The moving tube of a chest compression machine passes up to 750 N from its drive to a foot on the patient. Its lower end face is the datum. The foot screws in there with an M22 x 1.5 spigot 12 mm long. Two bushes of 32 mm bore, spanning 80 mm, guide it and slide along it between 7 and 177 mm. From above enters the drive's stem, 26.9 mm wide, ending at 153 mm. Under it sits a spring, 26 mm outside, 17 mm inside and 48 mm long as fitted, preloaded to 612 N. Two opposite 6 mm pins in the stem, at 158.5 mm and 30.8 mm over their ends, hold the preload. When overloaded, the stem sinks 4 mm, until its head, whose underside is at 186.5 mm, must meet the tube. A 12 mm screw runs down the middle. We build 3,000 a year; it strokes 102 times a minute.

Low moving mass and a hard sliding surface point to aluminium with a hard anodised skin. Drawn tube saves most of the boring; the outside is turned and then ground to 31.91 mm. A skin 0.05 mm thick grows outward by half of that, which brings the diameter to 31.96 mm, 0.04 mm under the bushes' nominal size.

The head has to land after 4 mm, so the tube is 182.5 mm long. That also keeps 5.5 mm of it above the bushes at full reach.

Inside, the upper 77.5 mm are bored to 27 mm for stem and spring. The bore then steps to 20 mm, and this ledge at 105 mm carries the spring. Below it the wall is 6 mm, which leaves metal for the M22 thread, and the screw passes freely.

Two slots, 6.3 mm wide and 4.3 mm longer than a pin, let the stem sink and catch the pins at rest. The wall between slots and ledge is only 2.5 mm, yet 612 N over the 198 mm² left beside the slots is 3 MPa. Chamfers at both ends spare the bushes during assembly. Near full reach the upper bush runs over the slots, and sharp outer edges would scrape its bore, so these edges are rounded by 0.5 mm before the tube is anodised. At the slots' ends, where the pins bear, the rounding starts 15.48 mm from the axis. The pins reach only to 15.4 mm, and lose no bearing.

The model, in CadQuery:

```python
"""Piston."""

import cadquery as cq

FACE_UP = 320
TOP_ROOM = 2.5  # drawn right in, the top of the drive's stem stays this far under a pulley
PULLEY_Z = 534.5
NUT_UP = PULLEY_Z - TOP_ROOM
PISTON_D, PISTON_BORE, SPRING_BORE, FOOT_THREAD, FOOT_THREAD_L = 32, 20, 27, 22, 12  # M22 x 1.5
HOLDER_HEAD = 12.5
HOLDER_L = 46
CUSHION = 4  # travel of the overload spring
OVERLOAD_SPRING = dict(wire=4.5, outer=26, coils=6, free=57, fitted=48)  # 68 N/mm: yields from 610 N, and would bottom at 890
PIN_D = 6
LOW_PIN_DOWN = 40.5
SLOT_W = PIN_D + 0.3
SLOT_EDGE_R = 0.5  # on the slots' outer edges, which run under the upper bush
SLIDE_PLAY = 0.04
GUIDE_D = 51
PAD_T = 3
FLANGE_T = 7
LIP_T = 3

FOOT_H = FLANGE_T + LIP_T
PISTON_L = NUT_UP - HOLDER_HEAD - CUSHION - (FACE_UP + PAD_T + FOOT_H)
SPRING_SEAT = HOLDER_L + OVERLOAD_SPRING["fitted"] - HOLDER_HEAD - CUSHION  # under the piston's top
PISTON_SLOT = [PISTON_L + HOLDER_HEAD + CUSHION - LOW_PIN_DOWN - down for down in (0, CUSHION)]


def wall_slot(ends):
    """A slot along the piston, through both walls."""
    return (
        cq.Workplane("YZ", origin=(0, 0, sum(ends) / 2))
        .slot2D(ends[0] - ends[1] + SLOT_W, SLOT_W, 90)
        .extrude(GUIDE_D, both=True)
    )


def piston_lines():
    r, seat, thread = (PISTON_D - SLIDE_PLAY) / 2, PISTON_L - SPRING_SEAT, FOOT_THREAD / 2
    outside = [(r - 0.6, 0), (r, 1.5), (r, PISTON_L - 0.5), (r - 0.5, PISTON_L)]
    inside = [(SPRING_BORE / 2 + 0.5, PISTON_L), (SPRING_BORE / 2, PISTON_L - 0.5), (SPRING_BORE / 2, seat), (PISTON_BORE / 2, seat), (PISTON_BORE / 2, FOOT_THREAD_L + 5), (thread, FOOT_THREAD_L + 5), (thread, 0.5), (thread + 0.5, 0)]
    return outside, inside


outside, inside = piston_lines()
low, high = PISTON_SLOT[1] - SLOT_W, PISTON_SLOT[0] + SLOT_W
piston = (
    cq.Workplane("YZ")  # keeps the seam of the round faces clear of the slots
    .polyline(outside + inside)
    .close()
    .revolve(360, (0, 0), (0, 1))
    .cut(wall_slot(PISTON_SLOT))
    .edges()
    .filter(lambda e: low < e.Center().z < high and abs(e.Center().x) > PISTON_D / 2 - 1)
    .fillet(SLOT_EDGE_R)
)

result = piston
```
